One shaft works the head, trunk, ears and jaw of a toy elephant. It turns back and forth through 120° and must carry 0.85 N m. Measure both ways from its middle.

- Clutch parts inside the gearbox slide on from the ends. Each side needs a 2 mm cross pin at 12.4 mm to take a 98 to 113 N spring.
- A bought angle sensor, from 13.5 to 16.5 mm on one side, has a 5 mm hexagon bore.
- Outside the gearbox sit a cord drum on one side and a crank on the other, then an ear cam on each side up to 30.5 mm, then a bearing bush up to 36 mm. Their bores will follow your shape.

These outer parts must go on at one angle only, or the movements fall out of step. The innermost on each side must stop at 16.8 mm. We need 60,000 a year.

The sensor's bore settles the section: hexagon bar, 5 mm across flats, which drives every part without keys. At 0.85 N m the plain section sees 850/(0.188 x 5³) = 36 MPa. Free-cutting steel bears several times that, which covers the pin holes and the milled ends, and it drills and mills cleanly.

The bar is cut to 72 mm and chamfered at both ends to lead the parts on. Two 2.05 mm holes, 12.4 mm from the middle, run square through a pair of flats and take the cross pins.

A plain hexagon would let a cam go on in six positions. So one corner is milled off at each end, down to 1.6 mm from the axis, from 16.8 mm to the tip. A bore with that corner filled in fits only one way. Where the milling stops, the full corner forms a shoulder, and this stops the drum on one side and the crank on the other without a ring or a collar. Both flats lie on the same corner.

CAD program (CadQuery, mm):

```python
"""Head shaft. One corner is milled off at each end: it clocks drum, crank and cams, and its shoulder stops the first of each stack."""

import math
import cadquery as cq

SHAFT_FLATS = 5
HEAD_SHAFT_HALF = 36
COLLAR_PIN_D = 2
COLLAR_PIN_Z = 12.4
SHAFT_END_D, KEY_FLAT = 4.4, 1.6
DRUM_Z = 16.8


def hex_shaft(half):
    end = SHAFT_END_D / 2
    turned = (
        cq.Workplane("XZ")
        .polyline([(0, -half), (end, -half), (end + 1, 1 - half), (end + 1, half - 1), (end, half), (0, half)])
        .close()
        .revolve(360, (0, 0), (0, 1))
    )
    pins = (
        cq.Workplane("XZ")
        .pushPoints([(0, COLLAR_PIN_Z), (0, -COLLAR_PIN_Z)])
        .circle(COLLAR_PIN_D / 2 + 0.025)
        .extrude(SHAFT_FLATS, both=True)
    )
    return (
        cq.Workplane("XY")
        .polygon(6, SHAFT_FLATS / math.cos(math.radians(30)))
        .extrude(half, both=True)
        .intersect(turned)
        .cut(pins)
    )


key = (
    cq.Workplane("XY")
    .box(5 - KEY_FLAT, 10, HEAD_SHAFT_HALF - DRUM_Z, centered=(False, True, False))
    .translate((KEY_FLAT, 0, DRUM_Z))
)

result = hex_shaft(HEAD_SHAFT_HALF).cut(key).cut(key.mirror("XY"))
```
